- Deck joining a plate store's turntable, lift and hood to its base; 100 yearly.
- Datum: base centre, mm; y back. Base top z 126, width 630, rear face y 305.
- Load: 400 N, 19.6 N m at the spindle, Ø20 (−43,−40). Turntable above z 146.
- Front edge y −100; cover tucks under, 11 x 3.5.
- Base M5: x ±303, y −84/70/285.
- Hood M4: (−303,155) (−303,250) (303,−45) (303,155).
- Lift motor (248,35): pilot 38.1, M4 square 47.14.
- Column x 283: M6 y 20/55/90, Ø6 dowels y 37.5/72.5; brace M5 (238,0).
- Handler opening 80x92 (203.5,187.4); tray M4 98x110.
- Belt motor M6: (−237.6,261) (−206.4,279).
- Guards M4: (−227.7,158.7) (−218.7,172.2) (−122.7,219.3) (−138.9,218.3).
- Sensors M8x1: (75.9,177.7) (−109.8,198.8) (41.8,130) (235,112).
- Glands, screwed into the plate: M16x1.5 (255,−30), M12x1.5 (−120,275). Earth M4 (−200,−80).
- Rear station M5: x 179.5/249.5, z 132.

Turntable, lift and station must keep their places relative to each other, so one flat plate carries them all. It is 12 mm aluminium 6061-T6, routed and anodised, with its threads cut in a jig. Anodising insulates, so a Ø10 pad round the earth thread is masked on the underside, where the earth tag must touch bare metal.

Thickness comes from stiffness and from the rear edge. As a strip 407 mm wide between screws 606 mm apart, it sags 400 x 606³ / (48 x 70,000 x 58,600) = 0.45 mm under the turntable; 6 mm plate would sag eight times as much. The M5 threads for the station enter the edge at mid-thickness and keep 3.5 mm of metal above and below.

The rear edge stands at y 307, 2 mm proud of the base, so the station seats on the plate and not on sheet metal. The M5 heads sink into counterbores, out of the way of whatever stands on the deck. At the front, the recess for the cover leaves 8.5 mm of plate.

The part in CadQuery (millimetres):

```python
"""Chassis."""

from math import acos, cos, degrees, radians, sin
import cadquery as cq

PITCH = {2: 0.4, 2.5: 0.45, 3: 0.5, 4: 0.7, 5: 0.8, 6: 1, 8: 1.25, 10: 1.5, 12: 1.75, 16: 2}
CLEAR = {2: 2.4, 2.5: 2.9, 3: 3.4, 4: 4.5, 5: 5.5, 6: 6.6}
COUNTERBORE = {2.5: 6, 5: 10}
PIN_PRESS = 0.02


def polar(r, angle, about=(0, 0)):
    return about[0] + r * cos(radians(angle)), about[1] + r * sin(radians(angle))


def turned(x, y, angle, about=(0, 0)):
    return polar(y, angle + 90, polar(x, angle, about))


def grid(dx, dy, about=(0, 0)):
    return [(about[0] + i * dx / 2, about[1] + j * dy / 2) for i in (-1, 1) for j in (-1, 1)]


def pair(x, *ys):
    return [(side * x, y) for side in (-1, 1) for y in ys]


HALF_W = 315
HALF_D = 305
PAN_TOP = 126
CHASSIS_EARTH = (-200, -80)
CHASSIS_T, CHASSIS_FRONT, CHASSIS_BACK = 12, -100, HALF_D + 2  # its rear edge stands proud of the covers, to seat the station
LAP = (11, 3.5)
DECK = PAN_TOP + CHASSIS_T
CHASSIS_SCREWS = pair(303, -84, 70, 285)
HOOD_SCREWS = [(-303, 155), (-303, 250), (303, -45), (303, 155)]
CENTRE = (-43, -40)
PLACES = 9
STEP = 360 / PLACES
BELT_R = 259
INDEX_R = 248
INDEX_WINDOW = (10, 19)
HOME_R = 190
DRIVE_R = 305
DRIVE_ANGLE = 120
PULLEY_D = 29.8
DRIVE_SCREWS = [turned(DRIVE_R + x, y, DRIVE_ANGLE, CENTRE) for x, y in ((53, -18), (53, 18))]
WRAP = degrees(acos((BELT_R - PULLEY_D / 2) / DRIVE_R))
GUARD_HOLES = [(110, 248), (126, 245)]
GUARD_SCREWS = [turned(side * x, y, DRIVE_ANGLE + side * WRAP - 90, CENTRE) for side in (1, -1) for x, y in GUARD_HOLES]
NEMA23 = (57, 47.14, 38.1, 5, None)
SWIVEL_R, SWIVEL_ANGLE = 355, 43.5
SWIVEL = polar(SWIVEL_R, SWIVEL_ANGLE, CENTRE)
COLUMN, COLUMN_SIZE, COLUMN_SCREW_Y = (283, 55), (20, 100, 627), (-35, 0, 35)
COLUMN_FRONT = COLUMN[1] - COLUMN_SIZE[1] / 2
COLUMN_SCREWS = [(COLUMN[0], COLUMN[1] + y) for y in COLUMN_SCREW_Y]
COLUMN_PINS, COLUMN_PIN = [(COLUMN[0], COLUMN[1] + y / 2) for y in COLUMN_SCREW_Y[::2]], (6, 20)
BRACE = (65, 10, 200)
BRACE_FOOT = (COLUMN[0] - 45, COLUMN_FRONT - BRACE[1] / 2)
LEAD_SCREW = (248, 35)
LIFT_SENSOR = (235, 112)
CHAIN_GLAND = (255, -30)
MOTOR_GLAND = (-120, 275)
LARGE_SENSOR = (8, 30)
INDEX_EDGE = degrees((INDEX_WINDOW[1] / 2 - 0.25) / INDEX_R)  # two sensors watch opposite edges of two windows: a slip of 0.25 trips one
CAROUSEL_SENSORS = [polar(r, SWIVEL_ANGLE + angle, CENTRE)
                    for r, angle in ((INDEX_R, STEP / 2 - INDEX_EDGE), (INDEX_R, 1.5 * STEP + INDEX_EDGE), (HOME_R, STEP / 2))]
WELL, WELL_SIZE = (SWIVEL[0] - 11, SWIVEL[1] - 17), (80, 92)  # the swivel's cup, motor and leads sink through the chassis, into a drip tray
TRAY_HOLES = (98, 110)
STATION_SCREWS = [(SWIVEL[0] + x, DECK - CHASSIS_T / 2) for x in (-35, 35)]


def tapped(body, plane, points, d, depth):
    """Thread and tapping drill, sunk along the plane's normal."""
    for size, length in ((d, depth), (round(d - PITCH[d], 2), depth + 2 * PITCH[d])):
        body = body.cut(plane.pushPoints(points).circle(size / 2).extrude(length))
    return body


lap = cq.Workplane("XY", origin=(-HALF_W, CHASSIS_FRONT, PAN_TOP)).box(2 * HALF_W, *LAP, centered=False)
well = (
    cq.Workplane("XY", origin=(*WELL, PAN_TOP))
    .rect(*WELL_SIZE)
    .extrude(CHASSIS_T)
    .edges("|Z")
    .fillet(9)
)

chassis = (
    cq.Workplane("XY", origin=(0, 0, DECK))
    .moveTo(0, (CHASSIS_FRONT + CHASSIS_BACK) / 2)
    .rect(2 * HALF_W, CHASSIS_BACK - CHASSIS_FRONT)
    .extrude(-CHASSIS_T)
    .edges("|Z")
    .fillet(2)
    .cut(lap)
    .cut(well)
    .pushPoints(CHASSIS_SCREWS)
    .cboreHole(CLEAR[5], COUNTERBORE[5], 5 + 0.5)
)
for points, d in (([CENTRE], 20), ([LEAD_SCREW], NEMA23[2] + 0.3), (COLUMN_SCREWS, CLEAR[6]), ([CHAIN_GLAND], 16), ([MOTOR_GLAND], 12),
                  (HOOD_SCREWS + grid(NEMA23[1], NEMA23[1], LEAD_SCREW) + [CHASSIS_EARTH] + GUARD_SCREWS + grid(*TRAY_HOLES, WELL), 4),
                  (DRIVE_SCREWS, 6), (CAROUSEL_SENSORS + [LIFT_SENSOR], LARGE_SENSOR[0]),
                  (COLUMN_PINS, COLUMN_PIN[0] - PIN_PRESS), ([BRACE_FOOT], CLEAR[5])):
    chassis = chassis.pushPoints(points).hole(d)
chassis = tapped(chassis, cq.Workplane("XZ", origin=(0, CHASSIS_BACK, 0)), STATION_SCREWS, 5, 12)

result = chassis
```
